- Sets the distance between two ball bearings on a spindle.
- Bearings: 6205 (25 x 52 x 15), inner rings pressed on the shaft; those rings are about 34 mm across outside, with seals beyond.
- Shaft: 25.01 mm.
- The housing's shoulder between the outer rings is 27.8 mm wide, with a 44 mm bore. The outer rings need 0.2 mm of end play in total.
- Load: the press's push when the second bearing goes on; allow 10 kN.
- Turns with the shaft, inside sealed bearings.
- 450 a year.

Length is the one size that matters here. The shoulder is 27.8 mm and the outer rings want 0.2 mm of play, so the spacer is 28 mm long. The press then stops on the spacer, and nothing is forced through the balls.

The outside is 32 mm, just under the inner ring's 34, so it bears on the ring and stays off the seal. The bore is 26 mm and slips over the shaft with about 1 mm to spare; it doesn't need to centre.

The ring's area is 273 mm², so 10 kN gives 37 MPa, little for S355. Tube is sawn and both ends are faced square, without chamfers, to keep the full width in contact. Zinc plating keeps rust off.

The part in OpenSCAD (millimetres):

```openscad
// Spindle spacer.

$fn = 96;

start = 7;
end = 35;
outside = 32;
bore = 26;

eps = 0.01;

difference() {
    translate([0, 0, start])
        cylinder(d = outside, h = end - start);
    translate([0, 0, start - eps])
        cylinder(d = bore, h = end - start + 2 * eps);
}
```
